This centre section of a 40 × 20 mm servo body (x −10 to 30) is 17.5 mm between seams and holds motor, gear supports and a circuit board; 3,000 a year, indoors. From output axis and rear seam it takes a 13 × 3.5 ball bearing at z 13.3 (380 N); 2.3 mm bushes, Ø4.53 at x 11 and Ø3.53 at x 19.7, ending at z 17.05 and 22.15 (400 and 60 N); and a Ø17 motor, face x 19.55, z 14.3, nose Ø4, pinion Ø3.54 to z 18.1, M1.6 screws with 1.3 mm heads at x 20.55, y ±5.4. A Ø14.7 wheel turns at x 11, z 17.1–18; a Ø13.9 wheel at x 19.7, z 18.2–19.4, is hollow to Ø6.8; the board's front is at z 6.1, M1.6 screws x −2.5, y ±6.3, in Ø2.57 spigots that stand 1 mm out of that front and locate the board, with 7.9 × 4.8 sockets facing both sides at x 4.5; on the output axis the board bears a 1.7 mm high angle sensor, and the shaft's magnet turns over it from z 8.8, on a Ø5.9 carrier that goes in through the bearing; the front cover's recess has radius 9, the rear cover's pegs are Ø1.96 at x 11, y ±7.6, and M2 screws pass the corners.

The hard point is the bush at x 19.7: it must stand above the motor pinion, with a wheel turning round it. A Ø6.4 tower on the deck does this, 0.2 mm clear of the wheel's hollow. A slot of Ø15.2 × 1.5 lets the lower wheel run under it, and 1.45 mm of metal remains between the slot and the bush seat.

The piece is milled from 6061-T6, which conducts the motor's heat and needs no casting tool. Deck, tower and all three seats are cut in one set-up, since gear centres depend on them. The bearing seat is 12.99 mm, for a press.

The motor pocket is 17.1 mm and leaves 1.45 mm walls; a 4.04 mm pilot centres the nose and clears the pinion. Spot faces 0.3 mm deep keep the screw heads below the upper wheel. A rim of radius 8.975 centres the front cover. Behind, a ledge at z 6.1 seats the board, and windows open toward the rear seam so that board and sockets go in together.

CAD program (CadQuery, mm):

```python
"""Middle case. Gear deck in front, motor pocket and board room behind; z = 0 is its rear seam."""

import math
import cadquery as cq


class Gear:
    def __init__(self, module, teeth):
        self.module = module
        self.teeth = teeth

    @property
    def pitch_d(self):
        return self.module * self.teeth


LENGTH = 40
WIDTH = 20
AXIS_FROM_END = 10
CASE_X = LENGTH / 2 - AXIS_FROM_END
CORNER_R = 2
REAR_H = 7.2
MIDDLE_H = 17.5
MIDDLE_Z = REAR_H
CORNER_HOLES = [(CASE_X + sx * 18, sy * 8) for sx, sy in ((-1, -1), (1, -1), (1, 1), (-1, 1))]
WINDOW_X, WINDOW_W, WINDOW_H = 4.5, 8.2, 5.2
WALL = 1.2
LEAD_IN = 0.3
M16 = 1.6
M16_DRILL = 1.25
M16_CLEAR = 1.8
M2_CLEAR = 2.2
MOTOR_PINION, FIRST_WHEEL = Gear(0.3, 9), Gear(0.3, 48)
SECOND_PINION, THIRD_WHEEL = Gear(0.3, 9), Gear(0.3, 49)
THIRD_PINION, OUTPUT_WHEEL = Gear(0.5, 10), Gear(0.5, 34)
MIDDLE_X = (THIRD_PINION.pitch_d + OUTPUT_WHEEL.pitch_d) / 2
FAR_X = MIDDLE_X + (SECOND_PINION.pitch_d + THIRD_WHEEL.pitch_d) / 2
MOTOR_X = MIDDLE_X + (MOTOR_PINION.pitch_d + FIRST_WHEEL.pitch_d) / 2
DECK_Z = 24.1
SECOND_Z = 25.4
END_PLAY = 0.05
MIDDLE_SEAT_D = 4.5
FAR_SEAT_D = 3.5
PIN_LEAD_IN = 0.15
BUSH_L = 2.3
BUSH_PROUD = 0.15
BUSH_LEAD_IN = 0.2
BUSH_SEAT_DEPTH = BUSH_L - BUSH_PROUD
CUP_DEPTH = 4
SECOND_PINION_Z = SECOND_Z + CUP_DEPTH
MOTOR_FACE_Z = 21.5
MOTOR_HOLES = [(1, -5.4), (1, 5.4)]
BEARING_SEAT_D = 12.99
SHOULDER_D = 8.8
LOWER_BEARING_Z = 20.5
BOARD_T = 1
SENSOR_BOARD_Z = 12.3
SPIGOT_SEAT_D = 2.6
SPIGOT_SEAT_DEPTH = 1.2
BOARD_HOLES = [(-2.5, -6.3), (-2.5, 6.3)]
BOARD_THREAD_L = 5.6
BOARD_DRILL_L = 6.2
GEAR_ROOM_R = WIDTH / 2 - 1
RIM_R, RIM_H, DECK_R = GEAR_ROOM_R - 0.025, 1.5, 7.9
TOWER_D, TOWER_Z = 6.4, SECOND_PINION_Z - END_PLAY - BUSH_PROUD
SLOT_D, SLOT_H = 15.2, 1.5
MOTOR_POCKET_D, MOTOR_PILOT_D, SPOT_FACE_D, SPOT_FACE_DEPTH = 17.1, 4.04, 3.6, 0.3
ROOM_HALF, ROOM_END_X, ROOM_CORNER, ROOM_R = WIDTH / 2 - WALL, 9.15, 4.4, 2.6
LEDGE_Z, CEILING_Z, LEDGE_X = SENSOR_BOARD_Z + BOARD_T, 19.7, -0.4
PEGS = [(11, -7.6), (11, 7.6)]
PEG_HOLE_D = 2
PEG_HOLE_DEPTH = 2.2


def both_sides(half):
    """A closed outline of corners (x, y, radius), anticlockwise, from its half at +Y, which is listed toward +X."""
    return [(x, -y, r) for x, y, r in half] + half[::-1]


def board_room(inset=0.0, radius=ROOM_R):
    """Half of the room for the boards; its slanted corners pass the case screws."""
    side, corner = ROOM_HALF - inset, ROOM_CORNER - inset * math.tan(math.radians(22.5))
    return [(-side, corner, radius), (-corner, side, radius), (ROOM_END_X - inset, side, radius)]


CASE_OUTLINE = both_sides([(CASE_X - LENGTH / 2, WIDTH / 2, CORNER_R), (CASE_X + LENGTH / 2, WIDTH / 2, CORNER_R)])
BOARD_ROOM = both_sides(board_room())
ENCODER_ROOM = both_sides([(-ROOM_HALF, ROOM_CORNER, ROOM_R), (LEDGE_X, ROOM_CORNER, 1.5), (LEDGE_X, ROOM_HALF, ROOM_R), (ROOM_END_X - 0.8, ROOM_HALF, ROOM_R)])
MOTOR_SCREWS = [(MOTOR_X + x, y) for x, y in MOTOR_HOLES]
PIN_SEATS = [(MIDDLE_X, MIDDLE_SEAT_D), (FAR_X, FAR_SEAT_D)]  # place and diameter


def outline(corners, height):
    """Prism on z = 0 over a polygon with rounded corners."""
    body = cq.Workplane("XY").polyline([(x, y) for x, y, _ in corners]).close().extrude(height)
    for x, y, radius in corners:
        body = body.edges("|Z").edges(cq.selectors.NearestToPointSelector((x, y, height / 2))).fillet(radius)
    return body


def stadium(radius, z, height, to=FAR_X):
    """Slot-shaped prism that reaches from the output axis to another gear's, from height z."""
    return cq.Workplane("XY", origin=(to / 2, 0, z)).slot2D(to + 2 * radius, 2 * radius).extrude(height)


def cylinders(points, diameter, z, height):
    """Upright cylinders at these points, from height z; a negative height goes down."""
    return cq.Workplane("XY", origin=(0, 0, z)).pushPoints(points).circle(diameter / 2).extrude(height)


def rims(part, diameter, z):
    """The circular edges of this diameter at height z."""
    return part.edges("%CIRCLE").filter(lambda e: abs(2 * e.radius() - diameter) < 1e-4 and abs(e.Center().z - z) < 1e-4)


deck, tower, rim = DECK_Z - MIDDLE_Z, TOWER_Z - MIDDLE_Z, MIDDLE_H + RIM_H
case = outline(CASE_OUTLINE, MIDDLE_H)

# rim that centres the front cover, and the deck inside it
case = case.union(stadium(RIM_R, MIDDLE_H, RIM_H).faces(">Z").edges().chamfer(LEAD_IN))
case = case.cut(stadium(DECK_R, deck, rim - deck))

# tower for the second gear: it bridges the motor pinion, and the first wheel runs in its slot
case = case.union(cylinders([(FAR_X, 0)], TOWER_D, deck, tower - deck))
case = case.cut(cylinders([(MIDDLE_X, 0)], SLOT_D, deck, SLOT_H))
for (x, diameter), top in zip(PIN_SEATS, (deck, tower)):
    case = case.cut(cylinders([(x, 0)], diameter, top, -BUSH_SEAT_DEPTH))
    case = rims(case, diameter, top).chamfer(BUSH_LEAD_IN)
case = case.cut(cylinders([(0, 0)], BEARING_SEAT_D, deck, LOWER_BEARING_Z - DECK_Z))
case = rims(case, BEARING_SEAT_D, deck).chamfer(LEAD_IN)
case = case.cut(cylinders([(0, 0)], SHOULDER_D, 0, deck))

# motor pocket and pilot
case = case.cut(cylinders([(MOTOR_X, 0)], MOTOR_POCKET_D, 0, MOTOR_FACE_Z - MIDDLE_Z))
case = case.cut(cylinders([(MOTOR_X, 0)], MOTOR_PILOT_D, 0, deck + SLOT_H))
case = rims(case, MOTOR_POCKET_D, 0).chamfer(LEAD_IN)
case = case.cut(cylinders(MOTOR_SCREWS, M16_CLEAR, 0, deck))
case = case.cut(cylinders(MOTOR_SCREWS, SPOT_FACE_D, deck, -SPOT_FACE_DEPTH))

# board room, its ledges and the socket windows
ledge = LEDGE_Z - MIDDLE_Z
case = case.cut(outline(BOARD_ROOM, ledge))
case = case.cut(outline(ENCODER_ROOM, CEILING_Z - MIDDLE_Z))
case = case.cut(cq.Workplane("XY", origin=(WINDOW_X, 0, 0)).rect(WINDOW_W, WIDTH).extrude(WINDOW_H))
case = case.cut(cylinders(BOARD_HOLES, M16, ledge, BOARD_THREAD_L))
case = case.cut(cylinders(BOARD_HOLES, M16_DRILL, ledge, BOARD_DRILL_L))
case = case.cut(cylinders(BOARD_HOLES, SPIGOT_SEAT_D, ledge, SPIGOT_SEAT_DEPTH))
case = rims(case, SPIGOT_SEAT_D, ledge).chamfer(PIN_LEAD_IN)
case = case.cut(cylinders(CORNER_HOLES, M2_CLEAR, 0, MIDDLE_H))
case = case.cut(cylinders(PEGS, PEG_HOLE_D, 0, PEG_HOLE_DEPTH))
case = rims(case, PEG_HOLE_D, 0).chamfer(BUSH_LEAD_IN)

result = case
```
